Rear end piece of a track's recoil spring pack. The pack is compressed on the bench and pushed into the frame from the front as a unit.

- Datum: front face of the frame's thrust wall, on the spring's axis.
- Wall: 25 mm thick, 79 mm hole. The pack may arrive 12 mm off centre.
- Outer spring: 180 mm outside, 36 mm wire, ends 20 mm ahead of the wall; 76 to 96 kN.
- Inner spring: 105 mm outside, 21 mm wire, ends 28 mm ahead; 19 to 29 kN.
- M30 tie rod through the middle. Its nut, 46 mm across flats, holds 95 kN from behind. The rod's 45 mm shoulder stands 78 mm ahead of the wall and must be stopped after 40 mm.
- A shallow trough, 92 mm from the axis, guides the pack in.
- 300 pieces a year.

Two cases size it. In the frame the wall backs the springs directly once the track pushes the pack with more than 95 kN; below that the wall takes only the push, and the nut still holds the rest. On the bench only the nut holds them, and the disc must carry the outer spring's 76 kN in to the spigot, 33 mm away. Taken as a strip, 28 mm thick there, that gives about 80 MPa, so C45 is ample.

The disc is 182 mm across and 20 mm thick, with a 5 mm bevel at the rear to ride along the trough. In front, a 106 mm step centres the outer spring and carries the inner one, and a 61 mm step centres that. Its end face, 38 mm ahead of the wall, stops the rod's shoulder after 40 mm.

Behind, a 78 mm spigot fits the wall's hole. It runs out in a cone to 54 mm, which still enters when the pack is 12 mm off. The cone's end is also the nut's seat. Every surface is round, so it is turned from a slice of bar.

The part in FreeCAD (millimetres):

```python
"""Rear seat. z = 0 is the outer spring's seat, 20 mm ahead of the thrust wall's front face, and z runs to the front."""

import FreeCAD as App
import Part
from FreeCAD import Vector

TIE_THREAD = 30
SPRING_WIRE = 36
SPRING_D = 180
INNER_WIRE = 21
INNER_D = 105
SEAT_D, SEAT_T, SEAT_PILOT_D, SEAT_PILOT_L = SPRING_D + 2, 20, SPRING_D - 2 * SPRING_WIRE - 2, 8
INNER_PILOT_D, INNER_PILOT_L = INNER_D - 2 * INNER_WIRE - 2, 10
SEAT_SPIGOT_D, SEAT_SPIGOT_L, SEAT_NOSE_D, SEAT_NOSE_L = 78, 13, 54, 35  # the cone finds the thrust wall's hole from 12 off
SEAT_BEVEL = 5
SEAT_FRONT = [(SEAT_PILOT_D / 2 - 1, SEAT_PILOT_L), (SEAT_PILOT_D / 2, SEAT_PILOT_L - 1), (SEAT_PILOT_D / 2, 0), (SEAT_D / 2 - 3, 0), (SEAT_D / 2, -3), (SEAT_D / 2, SEAT_BEVEL - SEAT_T), (SEAT_D / 2 - SEAT_BEVEL, -SEAT_T)]
REAR_SEAT_TOP, REAR_SEAT_END, REAR_SEAT_BORE = SEAT_PILOT_L + INNER_PILOT_L, -SEAT_T - SEAT_NOSE_L, TIE_THREAD + 1
REAR_SEAT_PILOT = [(INNER_PILOT_D / 2 - 1, REAR_SEAT_TOP), (INNER_PILOT_D / 2, REAR_SEAT_TOP - 1), (INNER_PILOT_D / 2, SEAT_PILOT_L)]
REAR_SEAT_SPIGOT = [(SEAT_SPIGOT_D / 2, -SEAT_T), (SEAT_SPIGOT_D / 2, -SEAT_T - SEAT_SPIGOT_L), (SEAT_NOSE_D / 2, REAR_SEAT_END)]
outline = REAR_SEAT_PILOT + SEAT_FRONT + REAR_SEAT_SPIGOT + [(REAR_SEAT_BORE / 2, REAR_SEAT_END), (REAR_SEAT_BORE / 2, REAR_SEAT_TOP)]

section = Part.Face(Part.makePolygon([Vector(r, 0, z) for r, z in outline + outline[:1]]))
piece = section.revolve(Vector(0, 0, 0), Vector(0, 0, 1), 360)

result = piece
Part.show(result)
```
